A 10 kW water turbine has a spiral case with twelve fixed guide vanes. This ring closes the spiral's inner side below the vanes and leads the water down into the throat.

Datum: the vertical shaft axis. Angles run clockwise from above, starting at the radius square to the inlet axis.

- Vanes stand on the ring, from 286 mm radius at the nose to about 150 mm at the tail.
- The throat below has a 251 mm bore. Water enters it at about 7 m/s and must turn down with little loss.
- The spiral's lower lip meets the underside at about (angle/radius): 0/300, 13/299, 34.5/297, 54.5/297, 74.5/299, 95/303, 117/306, 138/310, 158/313, 178/315, 198/317, 218/320, 238/323, 258/327, 278/329, 304/327, 347/311.
- A 14.3 mm drain tube passes down at 238.5/291.
- Proof pressure: 1.5 bar.
- River water; 100 a year.

The water has to turn from level to straight down at the ring's inner edge, and a sharp corner there would make it break away from the throat wall. I give the 251 mm bore an 18 mm radius. It ends at 143.5 mm from the axis, so the vane tails at about 150 mm still stand on flat plate.

That radius sets the thickness: 19.05 mm plate holds it and leaves a 1 mm straight land. Strength asks for less. The largest load is the spiral's pull on its lip. It is greatest at the inlet, where the spiral's lowest line lies 438 mm from the axis: 0.15 × (438² − 300²) / (2 × 300) = 25 N/mm at 1.5 bar. Vane noses are 148 mm apart. A 75 mm wide band of plate along the lip, with 0.15 × 75 = 11 N/mm of pressure on itself, then sees about (25 + 11) × 148² / (2 × 75 × 19²) = 15 MPa, and S235 yields at 235.

S235 plate welds readily to vanes, spiral and throat, and paint protects it. The rim is a seventeen-sided outline, plasma cut, lying about 8 mm outside the lip for most of its length, so the lip lands on plate and not on an edge. The bell is then turned. A 14.5 mm hole passes the drain tube.

The part in CadQuery (millimetres):

```python
"""Lower stay ring. The shaft axis is Z, and the underside lies at Z = 0.
Wrap angles are the brief's, clockwise from -Y; WELL_PIPE_TURN runs anticlockwise from +X, so its 31.5 is the brief's 238.5."""

import math
import cadquery as cq

PLATE_6 = 6.35
PLATE_19 = 19.05
PLATE_32 = 31.75
CASE_Z = 328
INLET_R = 150 + PLATE_6
INLET_Y = 438
SEAMS = [  # wrap angle, radius to the section's middle, outside radius of the section
    (0, INLET_Y, INLET_R), (13, 433, 153), (34.5, 425, 148), (54.5, 418, 141), (74.5, 413, 135), (95, 409, 128),
    (117, 408, 125), (138, 408, 121), (158, 405, 116), (178, 402, 112), (198, 399, 108), (218, 396, 103),
    (238, 392, 98), (258, 388, 92), (278, 385, 87), (304, 376, 82), (347, 350, 76)]
RING_TOP = 376
VANE_HEIGHT = 57
RING_LAP = 8
VANE_TOP = RING_TOP - PLATE_32
VANE_Z = VANE_TOP - VANE_HEIGHT
RING_BOTTOM = VANE_Z - PLATE_19
VANE_START = -62
WELL_HOLE_D = 14.5
WELL_PIPE_R = 291
WELL_PIPE_TURN = VANE_START + 93.5
THROAT_D = 251
THROAT_BELL = 18


def ring_outline(z):
    """A stay ring's rim, which follows the shell's lip at that height"""
    points = []
    for wrap, reach, r in SEAMS[::-1]:
        y = math.sqrt((r - PLATE_6) ** 2 - (z - CASE_Z) ** 2) - reach - RING_LAP
        turn = math.radians(wrap)
        points.append((y * math.sin(turn), y * math.cos(turn)))
    return points


well_turn = math.radians(WELL_PIPE_TURN)

result = (
    cq.Workplane("XY")
    .polyline(ring_outline(RING_BOTTOM)).close()
    .moveTo(0, 0).circle(THROAT_D / 2)
    .extrude(PLATE_19)
    .edges("%CIRCLE and >Z").fillet(THROAT_BELL)
    .moveTo(WELL_PIPE_R * math.cos(well_turn), WELL_PIPE_R * math.sin(well_turn))
    .circle(WELL_HOLE_D / 2)
    .cutThruAll()
)
```
